A drone's front camera tilts in a small head that also holds its servo. This is the head's lower half. Origin on the tilt axis, which lies in the joint between the halves; x across, y aft, mm.
- Upper half: 22 wide at the joint; pins of 1.35, 2.5 long, at (7.6, −7.5) and (−7.9, 9.5).
- Trunnions of 6.44 enter from both sides on the axis.
- Servo: x −5.2 to 7.8, y −4.1 to 11.9, reaching 4.1 below the axis; stall torque 20 mN m.
- Faceplate: closes the front at y −11.1, with a spigot 1 deep inside the walls.
- The camera's flat lead, 6 wide and centred at x −2.2, passes under the servo and leaves toward the back. It must stay free from 10° above level to 90° down.
- Surroundings: side plates at x ±11.5, a wall at y 18.6, and overhead a deck whose front lower edge runs across at y 8.07, 12 above the axis.
- 200,000 a year.

The head has to turn close to a wall, so its back is rounded about the tilt axis at 14.1 mm radius. That keeps 4.5 mm of room behind it at every angle. The tightest spot is the deck's edge, 14.46 mm from the axis: as the camera turns down, the back passes it with 0.36 mm to spare, of which the trunnions' play can take 0.1 mm. So the radius must not grow. The sides stand 0.5 mm off the plates.

It is an ABS moulding with 1.1 mm walls. Splitting the head on the axis gives each half a half-round of the 6.64 mm trunnion holes, which need no slides, and lets the servo be laid in.

Two 1 mm ribs cradle the servo. Both stand to one side, from x 1.9 outward, because the lead needs the rest of the floor. A slot 7 mm wide opens the floor and back from y −3 rearward, so the lead can swing out as the head tilts.

Bosses on the side walls have 1.5 mm holes for the upper half's pins, which leaves 0.15 mm for glue.

CAD program (FreeCAD, mm):

```python
"""Camera lower. The origin here is the aircraft's, not the tilt axis, which lies at y -63.5, z 15.3."""

import math
import FreeCAD as App
import Part
from FreeCAD import Vector

WALL = 1.1
RIB = 1
DRAFT = 0.7
YOKE_AT = -44.9
TILT = (-63.5, 15.3)  # y and z of the axis
FACE, FACE_T, HEAD_BACK = -75.6, 1, 14.1  # the back of the head is round about the axis
HEAD = [(-76, -10.6, 10.6, 6.9, 23.6, 4.5, 4.5, TILT[1]), (-70, -11, 11, 5.7, 25, 4.5, 4.5, TILT[1]), (-63, -11, 11, 5.1, 25.7, 5, 5, TILT[1]), (-56, -11, 11, 6.2, 24.4, 5, 5, TILT[1]), (-48.5, -10.8, 10.8, 8.4, 22.2, 5, 5, TILT[1])]
LENS = (17.4, -2.2)
HEAD_PINS, PIN_D = [(7.6, -71), (-7.9, -54)], 1.5
SERVO = (-5.2, 7.8, -4.1, 11.9, 4.1)
RIBBON = 6
RIBBON_SLOT = (-66.5, 12.8)
TRUNNION_D = 6.6


def tan(degrees):
    return math.tan(math.radians(degrees))


def oblong(x0, x1, y0, y1, z, r=0):
    if not r:
        return Part.makePolygon([Vector(x0, y0, z), Vector(x1, y0, z), Vector(x1, y1, z), Vector(x0, y1, z), Vector(x0, y0, z)])
    centres = [(x0 + r, y0 + r, 180), (x1 - r, y0 + r, 270), (x1 - r, y1 - r, 0), (x0 + r, y1 - r, 90)]
    arcs = [Part.makeCircle(r, Vector(x, y, z), Vector(0, 0, 1), a, a + 90) for x, y, a in centres]
    edges = []
    for here, after in zip(arcs, arcs[1:] + arcs[:1]):
        edges += [here, Part.makeLine(here.Vertexes[-1].Point, after.Vertexes[0].Point)]
    return Part.Wire(edges)


def prism(x0, x1, y0, y1, z0, z1, draft=DRAFT, r=0):
    """The oblong at z0, drawn out to z1; its walls lean in by the draft on the way."""
    by = abs(z1 - z0) * tan(draft)
    high = oblong(x0 + by, x1 - by, y0 + by, y1 - by, z1, r - by if r else 0)
    return Part.makeLoft([oblong(x0, x1, y0, y1, z0, r), high], True, True)


def smooth(rows, count):
    """Rows at even steps, on curves that pass through the given ones and never overshoot them."""
    rates = [[(v - u) / (b[0] - a[0]) for u, v in zip(a, b)] for a, b in zip(rows, rows[1:])]
    slopes = [rates[0], *([2 * p * q / (p + q) if p * q > 0 else 0 for p, q in zip(a, b)] for a, b in zip(rates, rates[1:])), rates[-1]]
    out = []
    for i in range(count):
        s = rows[0][0] + (rows[-1][0] - rows[0][0]) * i / (count - 1)
        k = min(sum(r[0] <= s for r in rows) - 1, len(rows) - 2)
        h = rows[k + 1][0] - rows[k][0]
        t = (s - rows[k][0]) / h
        out.append([(1 + 2 * t) * (1 - t) ** 2 * a + t * (1 - t) ** 2 * h * p + t * t * (3 - 2 * t) * b + t * t * (t - 1) * h * q for a, b, p, q in zip(rows[k], rows[k + 1], slopes[k], slopes[k + 1])])
    return out


def spline(points, start, end):
    """The cubic through the points at parameters 0, 1, 2..., with exactly these derivatives at its ends."""
    last = len(points) - 1
    poles = [points[0], points[0] + start * (1 / 3), *points[1:-1], points[-1] - end * (1 / 3), points[-1]]
    for _ in range(40):  # settles far below any tolerance
        for i in range(1, last):
            a, c = 1 / 4 if i == 1 else 1 / 6, 1 / 4 if i == last - 1 else 1 / 6
            poles[i + 1] = (points[i] - poles[i] * a - poles[i + 2] * c) * (1 / (1 - a - c))
    curve = Part.BSplineCurve()
    curve.buildFromPolesMultsKnots(poles, [4] + [1] * (last - 1) + [4], [float(k) for k in range(last + 1)], False, 3)
    return curve.toShape()


def arch(y, x0, x1, mid, high, power):
    """Half a section across y: x0 to x1 wide at height mid, and high above it (below, if negative), with draft."""
    x, half, lean = (x0 + x1) / 2, (x1 - x0) / 2, abs(high) * tan(2)
    turns = [k * math.pi / 200 for k in range(201)]
    rise = [abs(math.sin(t)) ** (2 / power) if 0 < k < 200 else 0 for k, t in enumerate(turns)]
    fine = [Vector(x + (half - lean * r) * math.copysign(abs(math.cos(t)) ** (2 / power), math.cos(t)), y, mid + high * r) for t, r in zip(turns, rise)]
    run = [0]
    for a, b in zip(fine, fine[1:]):
        run.append(run[-1] + (b - a).Length)
    points = [fine[0]]
    for k in range(1, 14):
        s = run[-1] * k / 14
        i = sum(r <= s for r in run) - 1
        points.append(fine[i] + (fine[i + 1] - fine[i]) * ((s - run[i]) / (run[i + 1] - run[i])))
    points.append(fine[-1])
    start, end = [Vector(-lean, 0, way * high).normalize() * (run[-1] / 14) for way in (1, -1)]
    return Part.Wire([spline(points, start, end), Part.makeLine(fine[-1], fine[0])])


def half_body(rows, wall=0.0):
    """The lower half of a smooth body along y. With a wall, the room in it."""
    sections = [arch(y, x0 + wall, x1 - wall, mid, z0 - mid + wall, below) for y, x0, x1, z0, z1, above, below, mid in smooth(rows, 9)]
    return Part.makeLoft(sections, True, False, False, 8)


def head_body(wall=0.0):
    """Half of the camera head, or with a wall the room in it, which is open to the front."""
    front = TILT[0] + 5
    corners = Part.makeBox(40, -40 - front, 30, Vector(-20, front, 0))
    corners = corners.cut(Part.makeCylinder(HEAD_BACK - wall, 42, Vector(-21, *TILT), Vector(1, 0, 0)))
    return half_body(HEAD, wall).cut(corners)


def trunnion_holes():
    return [Part.makeCylinder((TRUNNION_D + 0.04) / 2, 5, Vector(x, *TILT), Vector(1, 0, 0)) for x in (8, -13)]


def ribbon_lane(spare=0.5):
    """From and to x of the camera's flat lead."""
    return LENS[1] - RIBBON / 2 - spare, LENS[1] + RIBBON / 2 + spare


def ribbon_slot():
    return prism(*ribbon_lane(), RIBBON_SLOT[0], YOKE_AT, RIBBON_SLOT[1], 0, -1)


y, mid = TILT
x0, x1, y0, y1, high = SERVO
first_rib = ribbon_lane()[1] + 0.6

# cradle of the servo
servo = Part.makeBox(40, y1 - y0, high, Vector(-20, y + y0, mid - high))
ribs = [prism(x, x + RIB, y + y0 - 1.2, y + HEAD_BACK, mid - 1.5, mid - 12, -0.5).cut(servo) for x in (first_rib, x1 - 2.5)]
pin_blocks = [prism(*sorted((0.8 * u, 2 * u)), v - 1.7, v + 1.7, mid, mid - 12, -DRAFT, 1.5) for u, v in HEAD_PINS]

# the ribs and pin blocks are what the room leaves standing
room = head_body(WALL).cut(ribs + pin_blocks)
half = prism(-20, 20, FACE + FACE_T, -40, mid, mid - 14, 0.5).common(head_body()).cut(room)

pin_holes = [Part.makeCylinder(PIN_D / 2, 5, Vector(u, v, mid - 5)) for u, v in HEAD_PINS]
half = half.cut(pin_holes + [ribbon_slot()])
half = half.cut(trunnion_holes())

result = half
Part.show(result)
```
